A vacuum pump hands its gas to a backing hose through a KF25 clamp joint (ISO 2861: 40 mm rim, 26.2 mm recess, 15° back), and this part carries that joint on the side of the aluminium base. The base offers a flat with a 28 mm bore, an O-ring of 28 × 2 mm in a 1.5 mm deep recess that is open to the bore and 33.2 mm across, and four M4 threads on a 40 mm circle at 45°; the flat gives room for 50 mm across, and the joint's face may stand up to 30 mm from it. The hose is clamped and unclamped often, the wall bears 1 bar from outside, and 600 are needed a year.

Repeated clamping would mark aluminium on the sealing face, so the port is turned from 304 and screwed on.

A spigot of 27.94 mm, 4 mm long, centres it in the base's bore and forms the inner wall of the O-ring's recess. The 48 mm flange covers that recess and is 5 mm thick. The bore is 24 mm up to the recess in the face, which leaves a 2 mm wall in the 28 mm tube.

The screws' 40 mm circle is the awkward point, because the clamp rim is also 40 mm across and half covers their heads. The face therefore stands 24 mm off the flat. That leaves 14.4 mm between the flange and the root of the rim's cone, enough to bring in an M4 × 10 screw, 14 mm long with its head, from the side. It is tightened at a slant with a ball-end key.

The part in FreeCAD (millimetres):

```python
"""Outlet port."""

import FreeCAD as App
import Part
from FreeCAD import Vector
from math import cos, radians, sin, tan

SLIP = 0.06
CLEAR = {3: 3.4, 4: 4.5, 5: 5.5, 6: 6.6}
FLAT = 84
OUTLET = {
    "reach": 108,
    "rim": 40,
    "recess": 26.2,
    "tube": 28,
    "bore": 24,
    "flange": 48,
    "holes": (40, 4, 45),  # its screws take a ball-end key
}
KF_RIM, KF_RECESS, KF_TAPER, PORT_T = 3, 2.5, 15, 5
PORT_SPIGOT = 4


def polar(r, angle, z=0):
    return Vector(r * cos(radians(angle)), r * sin(radians(angle)), z)


def places(circle, z=0):
    d, count, first = circle
    return [polar(d / 2, first + 360 * k / count, z) for k in range(count)]


def cylinder(d, z0, z1):
    return Part.makeCylinder(d / 2, z1 - z0, Vector(0, 0, z0))


def holes(circle, d, z0, z1):
    return [Part.makeCylinder(d / 2, z1 - z0, p) for p in places(circle, z0)]


port = OUTLET

face = port["reach"] - FLAT
taper = (port["rim"] - port["tube"]) / 2 * tan(radians(KF_TAPER))

body = cylinder(port["tube"] - SLIP, -PORT_SPIGOT, 0).multiFuse([
    cylinder(port["flange"], 0, PORT_T),
    cylinder(port["tube"], PORT_T, face),
    cylinder(port["rim"], face - KF_RIM, face),
    Part.makeCone(port["tube"] / 2, port["rim"] / 2, taper,
                  Vector(0, 0, face - KF_RIM - taper)),
]).removeSplitter()

body = body.cut(cylinder(port["bore"], -PORT_SPIGOT, face))
body = body.cut(cylinder(port["recess"], face - KF_RECESS, face))
for hole in holes(port["holes"], CLEAR[4], 0, PORT_T):
    body = body.cut(hole)

result = body.removeSplitter()
Part.show(result)
```
